Distances are from the shaft's end face.
- Passes torque between an 8 mm shaft and a ring gear in the wheel of a pool cleaner. Three places use the same part: 150,000 a year.
- Ring gear: 62 teeth, module 1.5, 20 degrees, with shortened tips; its axis lies 36 mm from the shaft's. Its teeth run from 3.7 mm inboard to 4.3 mm outboard.
- Shaft: a flat 8 mm long leaves 7 mm across; the end is tapped M4.
- Retained by an M4 x 12 screw with a 12 x 1 mm washer.
- Inboard, a fixed bush ends 8.4 mm away.
- Torque: 0.9 N m, twice that in a jam; 200 rpm, both ways.
- Runs in open pool water with some sand.

The centre distance fixes the teeth: 62 less 2 x 36 / 1.5 leaves 14. At 0.9 N m they carry 86 N. At a tooth's tip, 77 N of this bends it, 3.1 mm above a root that would be 2.06 mm thick with sharp corners. With 6.5 mm engaged, such a root would see about 52 MPa, and twice that in a jam. Glass-filled PBT breaks at about 130 MPa, and sharp corners would use up that reserve. So the roots are rounded to a radius of 0.5 mm, which stays 0.5 mm clear of the ring gear's tips. The weakest section is then 2.18 mm thick and 2.9 mm below the load: it sees about 43 MPa, and 86 in a jam, which the PBT bears. Nylon would swell in the water and close the backlash.

The teeth are 8 mm long and stop 1.5 mm short of the ring gear's outer end. On the inboard side a plain hub, 15 mm across and 2.8 mm long, brings the part to within 0.4 mm of the bush, so that it also limits the shaft's end play.

The bore is 8 mm deep and has a flat, with 0.04 mm of play all round. It ends in a 2.8 mm web with a 4.3 mm hole. The screw clamps this web against the shaft's end, so the flat carries only torque. Everything draws along the axis, so a plain two-part mould makes it without slides.

CAD program (build123d, mm):

```python
"""Pinion. Driven by the flat of its shaft, and screwed to the shaft's end.

z = 0 is the hub's inboard face, 8 mm inboard of the shaft's end face; +z points outboard.
"""

import math
from build123d import *

DRAFT = math.tan(math.radians(0.7))
MODULE, BACKLASH, FACE = 1.5, 0.3, 8
PINION_TEETH = 14
ROOT_RADIUS = 0.5  # sharp corners would weaken the teeth in a jam
SHAFT_D, SHAFT_FLAT = 8, 7
GEAR_HUB = 2.8


def pin(d, tip, root, at=(0, 0), plane=Plane.XY, lean=DRAFT):
    """A drafted boss or core pin: d across at its tip, and wider toward its root."""
    length, way = abs(root - tip), plane.z_dir * math.copysign(1, root - tip)
    seat = Plane(plane.from_local_coords((*at, tip)), z_dir=way)
    return Solid.make_cone(d / 2, d / 2 + lean * length, length, seat) if lean else Solid.make_cylinder(d / 2, length, seat)


def polar(radius, angle):
    return (radius * math.cos(math.radians(angle)), radius * math.sin(math.radians(angle)))


def gear_face(teeth, addendum=1.0, dedendum=1.25, thicker=-BACKLASH / 2):
    """Involute teeth of 20 degrees with rounded roots; the first points along +x."""
    pitch = MODULE * teeth / 2
    base, tip, root = pitch * math.cos(math.radians(20)), pitch + addendum * MODULE, pitch - dedendum * MODULE
    involute = lambda r: math.tan(math.acos(base / r)) - math.acos(base / r)
    half = lambda r: math.degrees((math.pi * MODULE / 2 + thicker) / (2 * pitch) + involute(pitch) - involute(max(r, base)))
    low = max(base, root)
    flank = [low, (low + tip) / 2, tip]
    edges = []
    for k in range(teeth):
        angle, step = k * 360 / teeth, 360 / teeth
        rising, falling = ([polar(r, angle + way * half(r)) for r in flank] for way in (-1, 1))
        edges += [Edge.make_three_point_arc(*rising), Edge.make_line(rising[-1], falling[-1]), Edge.make_three_point_arc(*reversed(falling))]
        gap = [falling[0], polar(root, angle + half(low)), polar(root, angle + step - half(low)), polar(low, angle + step - half(low))]
        edges += [Edge.make_line(a, b) for a, b in zip(gap, gap[1:]) if math.dist(a, b) > 1e-6]
    face = Face(Wire(edges))
    return face.fillet_2d(ROOT_RADIUS, [corner for corner in face.vertices() if math.hypot(corner.X, corner.Y) < root + 0.01])


def flatted(play=0.0):
    """The section of an 8 mm shaft with its flat toward +x."""
    with BuildSketch() as section:
        Circle(SHAFT_D / 2 + play)
        with Locations((SHAFT_FLAT + play, 0)):
            Rectangle(SHAFT_D, 2 * SHAFT_D, mode=Mode.SUBTRACT)
    return section.sketch


with BuildPart() as pinion:
    add(pin(SHAFT_D + 7, 0, GEAR_HUB))
    extrude(Pos(0, 0, GEAR_HUB) * gear_face(PINION_TEETH), FACE, dir=(0, 0, 1))
    extrude(flatted(0.04), FACE, dir=(0, 0, 1), mode=Mode.SUBTRACT)
    Hole(2.15)

result = pinion.part
```
